A pouch cell stands in the spinning core of a small flying toy and must not rattle, yet it swells a little with age. We want one soft pad that serves in three places, so 1,500,000 a year.

The cell is 16 mm wide, 7 mm thick and 22.5 mm tall with its protection board. Two pads go on one wide face, with centres 5 and 14 mm above the cell's foot, and press against a flat wall that ends 16.5 mm above the foot. The gap there is 1.1 to 1.2 mm. The third goes on the 16 x 7 mm top, where the gap is 1.05 mm. Over it is an opening 9.9 mm wide, crossed by a wall 1.1 mm thick, so only this wall and the opening's edges press on the pad. The wall runs along the 16 mm side, with its middle 2.4 mm from the bare wide face. The cell's three leads leave the top within 2.2 mm of the other wide face, the one with the two pads, and the third pad must keep clear of them. Pads are placed on the cell by hand before it goes in, and must stay put as it slides down. Falls from 1.5 m are routine.

Adhesive-backed foam fits: it fills the gap, gives way as the cell swells, and stays where it is stuck while the cell slides in. A steel-rule die cuts it from strip, with no tool beyond the die.

The thickness is 1.5 mm. In gaps of 1.05 to 1.2 mm that is squeezed by 20 to 30 %, enough to hold the cell and still leave room for swelling.

One outline serves all three places. At 13 x 4 mm it lies inside the 16 x 7 mm top. Set there 0.4 mm in from the bare wide face, it is centred under the wall and clears the leads by 0.4 mm, and its ends reach 1.5 mm past the opening on either side. On the wide face the upper pad ends 16 mm above the foot, so all of it bears on the wall. The corners are rounded to 1 mm, so they are less likely to peel.

CAD program (FreeCAD, mm):

```python
"""Cell pad."""

import FreeCAD as App
import Part
from FreeCAD import Vector

PAD_THICK, PAD_LONG, PAD_WIDE, PAD_CORNER = 1.5, 13, 4, 1

# Two go on the cell's wide face, press against the flat wall and give as the cell swells; the third, on its top, holds it down
pad = Part.makeBox(PAD_LONG, PAD_WIDE, PAD_THICK, Vector(-PAD_LONG / 2, -PAD_WIDE / 2, 0))
corners = [e for e in pad.Edges if e.BoundBox.ZLength > PAD_THICK / 2]
pad = pad.makeFillet(PAD_CORNER, corners)

result = pad
Part.show(result)
```
